Please design the piece that takes the thrust of two pistons inside a slotted tube out to a tool plate. Heights are from the cylinder's base; y is from mid-length, along the travel.

Inside: bore 25 mm, axis at 20. Each piston has a 16.3 mm shank and an 18.4 mm shoulder that pushes at y = ±26; a 3 mm pin crosses it at y = ±20.5, height 18. A sealing belt passes above the shanks, up to 7.5 mm over the axis. The slot is 5 mm wide and the tube's top is at 38.5, but it slopes down from x ±17 to 37 at x ±8.2, and lies at 36.7 between.

Outside: four M5 on 60 x 30, top at 54. Bearing strips 5.6 wide at x ±13.4. A steel band 16 wide climbs to 47.2 at mid-length, over a 6 mm roller. Stop keys 25 x 8 x 7 lie across both ends at height 47; plastic covers screw on there. The roller turns on a 3 x 14 pin. Side scrapers 1 mm thick, with 2 mm heads, stand in the slider's underside at x ±18.9, up to height 41.9. A steel cover 20.2 x 0.4 slides in above the band at 52.8. Two belt separators clip on, each with a 2.4 mm peg at y = ±14.5 that enters from height 40.5. Each flank has an M5 at mid-length, height 48.

Thrust is 392 N, payload 284 N, stop blow about 5.5 kN, 6 mm off centre. 10,000 a year.

Slider, neck and ring all follow the travel direction, so I draw them as one section and extrude it in 6063-T6. There is then no joint in the thrust path. The length is 98 mm; ring and neck are cut back to ±26 mm, where the pistons' shoulders push.

The neck is 2.8 mm thick, which leaves 1.1 mm on each side in the slot. At 392 N it shears at 392 / (2.8 x 52) = 2.7 MPa. The ring is 23 mm outside, 1 mm clear of the bore all round, and 16.6 mm inside, so the shanks can float and the belt has room.

A channel 17.6 mm wide is open through the slider for the band, with a pocket for the roller at its middle. Keyways 7 mm deep seat the stop keys on both sides of this channel. The nearer seat takes about 4.3 kN of the blow on 23 mm², or 190 MPa. That is near yield and needs a test.

The model, in FreeCAD:

```python
"""Yoke."""

import math

import FreeCAD as App
import Part
from FreeCAD import Vector

NEG_X, NEG_Y, NEG_Z = Vector(-1, 0, 0), Vector(0, -1, 0), Vector(0, 0, -1)
SIDES = (1, -1)


class Thread:
    def __init__(self, d, pitch, drill):
        self.d = d
        self.pitch = pitch
        self.drill = drill


M4 = Thread(4, 0.7, 3.3)
M5 = Thread(5, 0.8, 4.2)


class Bore:
    """A hole from its mouth along a direction; sink is the diameter of a 90 degree lead-in."""

    def __init__(self, at, along, d, depth, sink=0, flat=False, thread=None, thread_depth=0):
        self.at = at
        self.along = along
        self.d = d
        self.depth = depth
        self.sink = sink
        self.flat = flat
        self.thread = thread
        self.thread_depth = thread_depth


def tapped(at, along, thread, thread_depth, depth, sink=0, flat=False):
    return Bore(at, along, thread.drill, depth, sink, flat, thread, thread_depth)


AXIS_Z = 20  # bore axis above the mounting face
TUBE_H = 38.5
FLAT_X = 17
TRACK_X, TRACK_Z = 8.2, 37  # inner edge of the sloping bearing tracks
BAND_SEAT = 0.3
BAND_Z = TRACK_Z - BAND_SEAT
BAND_RISE = 10.5
SLIDER_W = 42
SLIDER_TOP = 54
SLIDER_UNDER = 40.2
YOKE_L = 98
YOKE_END = YOKE_L / 2
LOAD_X, LOAD_Y, LOAD_THREAD = 15, 30, 9  # M5 on 60 x 30
SIDE_HOLE_Z, SIDE_SEAT_D, SIDE_SEAT_DEPTH = SLIDER_TOP - 6, 10, 2
MOUTH_W = 18.8
CHANNEL_W, CHANNEL_Z, STEP_Y, STEP_Z, CHANNEL_R = 17.6, 45, 12, 40.5, 3
BRIDGE_Z, NECK_W, RING_D, RING_BORE, RING_END = 37.6, 2.8, 23, 16.6, 26
COVER_W = 20.2
COVER_T = 0.4
COVER_Z = 52.8
COVER_PLAY = 0.25
BEARING_X, BEARING_W, BEARING_TOP, DOVETAIL, PROFILE_PLAY = 13.4, 5.6, 41.4, 0.5, 0.15
WIPER_X, WIPER_T, WIPER_TOP, WIPER_HEAD = 18.9, 1, 41.9, 2  # side scrapers, which float in their grooves
KEY_L, KEY_W, KEY_H, KEY_Z = 25, 8, 7, 47  # DIN 6885 A; it carries the blow of the stop bolt across the channel
KEYWAY = (KEY_L + 0.2, KEY_W + 0.1)
ROLLER_D = 6
AXLE_D = 3
AXLE_L = 14
ROLLER_Z = BAND_Z + BAND_RISE - ROLLER_D / 2
ROLLER_POCKET, ROLLER_POCKET_R, ROLLER_POCKET_Z, AXLE_SLOT_W = (9.8, 8), 1.5, 40.7, 3.1
PIN_D = 3
PIN_Y = 20.5
PIN_DROP = 2
PEG_D = 2.5
PEG_L = 0.7
PEG_Y = 14.5
CAP_SCREW_X, CAP_SCREW_Z, CAP_THREAD = 15.7, 46.5, 9.5
YOKE_HOLES = {
    "top": [
        *[tapped(Vector(s * LOAD_X, t * LOAD_Y, SLIDER_TOP), NEG_Z, M5, LOAD_THREAD, 10.3, sink=6) for s in SIDES for t in SIDES],
        *[Bore(Vector(0, s * PEG_Y, STEP_Z), NEG_Z, PEG_D, 2 * PEG_L, flat=True) for s in SIDES],
    ],
    "ends": [tapped(Vector(s * CAP_SCREW_X, t * YOKE_END, CAP_SCREW_Z), Vector(0, -t, 0), M4, CAP_THREAD, 11.5, sink=4.4) for t in SIDES for s in SIDES],
    "sides": [
        *[Bore(Vector(s * SLIDER_W / 2, 0, SIDE_HOLE_Z), Vector(-s, 0, 0), SIDE_SEAT_D, SIDE_SEAT_DEPTH, flat=True) for s in SIDES],
        *[tapped(Vector(s * (SLIDER_W / 2 - SIDE_SEAT_DEPTH), 0, SIDE_HOLE_Z), Vector(-s, 0, 0), M5, LOAD_THREAD - SIDE_SEAT_DEPTH, 8.3, sink=5.6) for s in SIDES],
    ],
    "pins": [Bore(Vector(RING_D / 2, s * PIN_Y, AXIS_Z - PIN_DROP), NEG_X, PIN_D, RING_D + 1) for s in SIDES],
}


def outline(corners):
    """A closed outline through (u, v) or (u, v, corner radius)."""
    points = [Vector(corner[0], corner[1], 0) for corner in corners]
    bends = []  # start, middle and end of each corner
    for i, corner in enumerate(corners):
        point = points[i]
        if len(corner) == 2:
            bends.append((point, point, point))
            continue
        radius = corner[2]
        before = (points[i - 1] - point).normalize()
        after = (points[(i + 1) % len(points)] - point).normalize()
        inward = (before + after).normalize()
        half_angle = before.getAngle(after) / 2
        reach = radius / math.tan(half_angle)
        bends.append((
            point + before * reach,
            point + inward * (radius / math.sin(half_angle) - radius),
            point + after * reach,
        ))
    edges = []
    for i, (start, middle, end) in enumerate(bends):
        edges.append(Part.LineSegment(bends[i - 1][2], start).toShape())
        if len(corners[i]) == 3:
            edges.append(Part.Arc(start, middle, end).toShape())
    return Part.Face(Part.Wire(edges))


def rounded_rectangle(width, height, radius):
    x, y = width / 2, height / 2
    return outline([(-x, -y, radius), (x, -y, radius), (x, y, radius), (-x, y, radius)])


def slot(length, width):
    """A slot along x; length is between the centres of its ends."""
    x, r = length / 2, width / 2
    return Part.Face(Part.Wire([
        Part.LineSegment(Vector(-x, -r, 0), Vector(x, -r, 0)).toShape(),
        Part.Arc(Vector(x, -r, 0), Vector(x + r, 0, 0), Vector(x, r, 0)).toShape(),
        Part.LineSegment(Vector(x, r, 0), Vector(-x, r, 0)).toShape(),
        Part.Arc(Vector(-x, r, 0), Vector(-x - r, 0, 0), Vector(-x, -r, 0)).toShape(),
    ]))


def both_sides(half):
    return [*half, *[(-corner[0], *corner[1:]) for corner in reversed(half)]]


def across(face, y):
    """The face set upright across the tube at y: x to the right, z up, its normal toward -y."""
    placement = App.Placement(Vector(0, y, 0), App.Rotation(Vector(1, 0, 0), 90))
    return face.transformed(placement.toMatrix())


def drill(shape, bores):
    for bore in bores:
        r, mouth = bore.d / 2, (bore.thread.d if bore.thread else bore.d) / 2
        cutters = [Part.makeCylinder(r, bore.depth, bore.at, bore.along)]
        if bore.sink:
            cutters.append(Part.makeCone(bore.sink / 2, mouth, bore.sink / 2 - mouth, bore.at, bore.along))
        if bore.thread:
            cutters.append(Part.makeCylinder(mouth, bore.thread_depth, bore.at, bore.along))
        if not bore.flat:
            tip = r / math.tan(math.radians(59))
            cutters.append(Part.makeCone(r, 0, tip, bore.at + bore.along * bore.depth, bore.along))
        shape = shape.cut(cutters)
    return shape


def track_z(x):
    return TRACK_Z + (TUBE_H - TRACK_Z) * (x - TRACK_X) / (FLAT_X - TRACK_X)


def bearing_section(play=0):
    """The strip under the +x side of the slider; with play, its groove."""
    inner, outer = BEARING_X - BEARING_W / 2 - play, BEARING_X + BEARING_W / 2 + play
    return outline([
        (inner, track_z(inner)), (outer, track_z(outer)), (outer, SLIDER_UNDER), (outer + DOVETAIL, BEARING_TOP),
        (inner - DOVETAIL, BEARING_TOP), (inner, SLIDER_UNDER),
    ])


def side_scraper_section(play=0):
    stem, head, top = WIPER_T / 2 + play, WIPER_HEAD / 2 + play, WIPER_TOP + 2 * play
    half = [(stem, TUBE_H), (stem, WIPER_TOP - 1.1 - play), (head, WIPER_TOP - 0.7 - play), (head, top, 0.3)]
    return outline([(WIPER_X + x, *rest) for x, *rest in both_sides(half)])


def yoke_section():
    groove, side = COVER_W / 2 + COVER_PLAY, SLIDER_W / 2
    half = [
        (NECK_W / 2, AXIS_Z), (NECK_W / 2, BRIDGE_Z, 0.8), (TRACK_X - 0.7, BRIDGE_Z), (BEARING_X - BEARING_W / 2, BRIDGE_Z + 1), (BEARING_X - BEARING_W / 2, SLIDER_UNDER),
        (side, SLIDER_UNDER, 0.4), (side, SLIDER_TOP, 0.8), (MOUTH_W / 2, SLIDER_TOP), (MOUTH_W / 2, COVER_Z + COVER_T + COVER_PLAY),
        (groove, COVER_Z + COVER_T + COVER_PLAY), (groove, COVER_Z), (CHANNEL_W / 2, COVER_Z), (CHANNEL_W / 2, CHANNEL_Z),
    ]
    return outline(both_sides(half))


yoke = across(yoke_section(), YOKE_END).extrude(NEG_Y * YOKE_L)
for section in (bearing_section(PROFILE_PLAY), side_scraper_section(PROFILE_PLAY)):
    groove = across(section, YOKE_END).extrude(NEG_Y * YOKE_L)
    yoke = yoke.cut(groove)
    yoke = yoke.cut(groove.mirror(Vector(0, 0, 0), Vector(1, 0, 0)))
ring_start = Vector(0, YOKE_END, AXIS_Z)
yoke = yoke.fuse(Part.makeCylinder(RING_D / 2, YOKE_L, ring_start, NEG_Y))
yoke = yoke.cut(Part.makeCylinder(RING_BORE / 2, YOKE_L, ring_start, NEG_Y)).removeSplitter()

# The ring and the neck stop short of the slider's ends
for s in SIDES:
    corner = Vector(-(RING_D + 1) / 2, s * (RING_END + YOKE_END / 2) - YOKE_END / 2, 0)
    yoke = yoke.cut(Part.makeBox(RING_D + 1, YOKE_END, BRIDGE_Z, corner))

# The band climbs through a window at each end, over a step to the roller
for start, floor in ((STEP_Y, STEP_Z), (RING_END, BRIDGE_Z)):
    for s in SIDES:
        window = rounded_rectangle(CHANNEL_W, YOKE_END, CHANNEL_R)
        window = window.translated(Vector(0, s * (start + YOKE_END / 2), floor))
        yoke = yoke.cut(window.extrude(Vector(0, 0, CHANNEL_Z - floor)))

pocket = rounded_rectangle(*ROLLER_POCKET, ROLLER_POCKET_R).translated(Vector(0, 0, ROLLER_POCKET_Z))
yoke = yoke.cut(pocket.extrude(Vector(0, 0, CHANNEL_Z - ROLLER_POCKET_Z)))

axle_floor = ROLLER_Z - AXLE_D / 2
axle_slot = slot(AXLE_L, AXLE_SLOT_W).translated(Vector(0, 0, axle_floor))
yoke = yoke.cut(axle_slot.extrude(Vector(0, 0, CHANNEL_Z - axle_floor)))

keyway = slot(KEYWAY[0] - KEYWAY[1], KEYWAY[1]).translated(Vector(0, KEY_Z, 0))
for s in SIDES:
    yoke = yoke.cut(across(keyway, s * YOKE_END + KEY_H).extrude(NEG_Y * (2 * KEY_H)))

yoke = yoke.removeSplitter()
for bores in YOKE_HOLES.values():
    yoke = drill(yoke, bores)

result = yoke.removeSplitter()
Part.show(result)
```
